- Turns the rotation of a hand-cranked stainless screw, 1/2-20 UNF, into travel of a carriage.
- Carriage: aluminium, 24 mm thick, with a 20 mm bore on the screw's axis.
- Measured from that axis, the carriage's face reaches 18.5 mm up and down, but only 13 mm to one side. On the other side a 20 mm bush stands 32 mm away.
- Along the screw, 29 mm is free beyond the carriage's face away from the crank, and 9 mm beyond the face toward it.
- Load: up to 120 N endwise, mostly pulling the carriage forward, away from the crank, so the nut holds it back.
- Travel 101.6 mm, 80 turns, by hand; in air, warmed by bakes at 230 °C.
- Needed: 40 a year.

A stainless screw wants a softer, unlike partner, so the nut is tin bronze. It is turned, with spigot and thread cut in one chucking so that they share an axis.

The spigot is 19.95 mm for the 20 mm bore and ends flush with the carriage's face toward the crank. A 5 mm flange bears on the other face, so the carriage's forward pull presses straight on it; two M4 screws hold it there and keep it from turning. They stand above and below the axis on a 29 mm circle: at the side, the carriage ends 13 mm out and a screw at 14.5 would miss it. The 37 mm flange leaves 3.5 mm to the neighbouring bush.

The thread runs the full 29 mm, nearly 23 turns. With about 26 mm² of flank a turn, 120 N gives only 0.2 MPa, so wear should be slow.

CAD program (CadQuery, mm):

```python
"""Lead nut. z runs along the screw's axis, from the flange's outer face toward the crank; y is up."""

import cadquery as cq

CLEAR = {3: 3.4, 4: 4.5, 5: 5.5, 6: 6.6}
LEAD_D = 12.7
CARRIAGE_T = 24
PLAY = 0.05
NUT_D, NUT_FLANGE_D, NUT_FLANGE_T = 20, 37, 5

NUT_L = CARRIAGE_T + NUT_FLANGE_T
LEAD_NUT = [(LEAD_D / 2, 0), (NUT_FLANGE_D / 2 - 0.4, 0), (NUT_FLANGE_D / 2, 0.4), (NUT_FLANGE_D / 2, NUT_FLANGE_T),
            ((NUT_D - PLAY) / 2, NUT_FLANGE_T), ((NUT_D - PLAY) / 2, NUT_L - 0.4), (NUT_D / 2 - 0.4, NUT_L), (LEAD_D / 2, NUT_L)]

screws = cq.Workplane("XY").polarArray(29 / 2, 90, 360, 2).circle(CLEAR[4] / 2).extrude(NUT_FLANGE_T)

result = (
    cq.Workplane("XZ")
    .polyline(LEAD_NUT)
    .close()
    .revolve(360, (0, 0, 0), (0, 1, 0))
    .cut(screws)
)
```
